Two folding blades turn on upright pins in a drone's propeller hub. This part closes the hub from above and holds the pins' upper ends. Datum: rotor axis, with the part's underside at z 0.

**Interfaces**
- Hub pillars, 18 mm wide, support it from x ±17.7 to ±26.3, with M4 threads at x ±22.
- Pin ends are 5.98 mm across, stand 2.9 mm high and sit at x ±37.
- Four M4 screws with 7.6 mm heads, at (±11, ±11), fix the hub to the motor. They must go in and out with this part in place, so that a balanced propeller stays whole.

**Loads at 3,700 rpm**
- Each blade pulls outward with about 1.2 kN, half of it here.
- Each lifts 60 N, centred 230 mm beyond its pin, which tips the root upward.

Outdoors, wet. 1,200 a year.

Tipping governs: 60 N × 0.23 m = 14 N m per blade. The pin shares it with the hub, but I size for all of it reaching the cap. At the screw holes the 4 mm plate and its rib then see about 350 MPa. 6061 would yield; 7075-T6, at about 500 MPa, does not. The outward pull adds little: 600 N on 52 mm² is 12 MPa.

The cap is 95 × 21 mm with round ends over the pins. Its middle is cut to a 13 mm waist, which leaves 0.7 mm beside the hub screws' heads, so they pass with the cap on. A rib 9 mm wide and 1 mm high along the top gives back some of the stiffness that the waist loses.

The pin seats are blind, 6 mm across and 3 mm deep. The 1 mm left above them keeps the pins in.

It is milled from above, then turned over for the seats.

The model, in build123d:

```python
"""Hub cap."""

from build123d import *

CLEAR = {3: 3.4, 4: 4.5, 5: 5.5}
BLADE_PIVOT = 37
HUB_W = 21
HUB_CAP_T = 4
HUB_RIB = (9, 1)
CAP_SCREW_X = 22
CAP_WAIST = (40, 13, 8)  # length, width and corner: the hub screws pass it, so the propeller goes on whole
STUB_D = 6
STUB_L = (3.9, 2.9)
CAP_CHAMFER, CAP_SEAT = 0.8, STUB_L[1] + 0.1
UP = (Align.CENTER, Align.CENTER, Align.MIN)


def hub_cap_sketch():
    length, width, corner = CAP_WAIST
    with BuildSketch() as sketch:
        SlotCenterToCenter(2 * BLADE_PIVOT, HUB_W)
        with GridLocations(0, width + HUB_W, 1, 2):
            RectangleRounded(length, HUB_W, corner, mode=Mode.SUBTRACT)
    return sketch.sketch


with BuildPart() as cap:
    extrude(hub_cap_sketch(), amount=HUB_CAP_T, dir=(0, 0, 1))
    chamfer(cap.edges().group_by(Axis.Z)[-1], CAP_CHAMFER)
    with BuildSketch(Plane.XY.offset(HUB_CAP_T)):
        SlotCenterToCenter(2 * CAP_SCREW_X, HUB_RIB[0])
    extrude(amount=HUB_RIB[1])
    with Locations((-CAP_SCREW_X, 0), (CAP_SCREW_X, 0)):
        Hole(CLEAR[4] / 2)
    with Locations((-BLADE_PIVOT, 0), (BLADE_PIVOT, 0)):
        Cylinder(STUB_D / 2, CAP_SEAT, align=UP, mode=Mode.SUBTRACT)

result = cap.part
```
